Design the soft lining that lets a clamp jaw grip the edge of a phone without marking it.

The jaw's inner face is flat, 31.2 mm wide, from 3.5 to 13.4 mm above the jaw's pivot. A lip above it reaches 5.6 mm over the phone and must still cover at least 3 mm of the phone's front. The phone's back lies 3.7 mm above the pivot, and phones are usually about 8 mm thick.

Two opposite jaws press with 6 to 11 N each, depending on the phone's width. Between them they must hold a 280 g phone by friction when its edges stand upright. The jaw folds away face down over a floor 5.5 mm from its flat face.

It is handled daily, outdoors, in sun and dry weather. There are two in a clamp: 200,000 a year.

Friction sets the material. The phone weighs 2.7 N and the weakest grip is 6 N on two faces, so the pad needs a friction coefficient above 2.7 / 12 = 0.23. Rubber gives more than twice that. I choose EPDM because it stands sun and weather.

The pad is 27 x 7.5 mm with 1 mm corners, so it lies wholly on the flat face. Its top edge ends where the flat does, at 13.4 mm. An 8 mm phone then touches nearly 6 mm of its height. At 11 N the pressure is about 0.07 MPa.

A thickness of 2 mm leaves 3.6 mm of lip over the phone's front and clears the floor when the jaw is folded.

A flat shape needs no mould. It is cut from adhesive-backed sheet on a steel-rule die and stuck on.

The model, in CadQuery:

```python
"""Jaw pad. The origin is the middle of its glued face, 9.65 mm above the jaw's pivot; y runs up the jaw, z toward the phone."""

import cadquery as cq

JAW_PAD = (27, 7.5, 2)

pad = (
    cq.Workplane("XY")
    .box(*JAW_PAD, centered=(True, True, False))
    .edges("|Z")
    .fillet(1)
)

result = pad
```
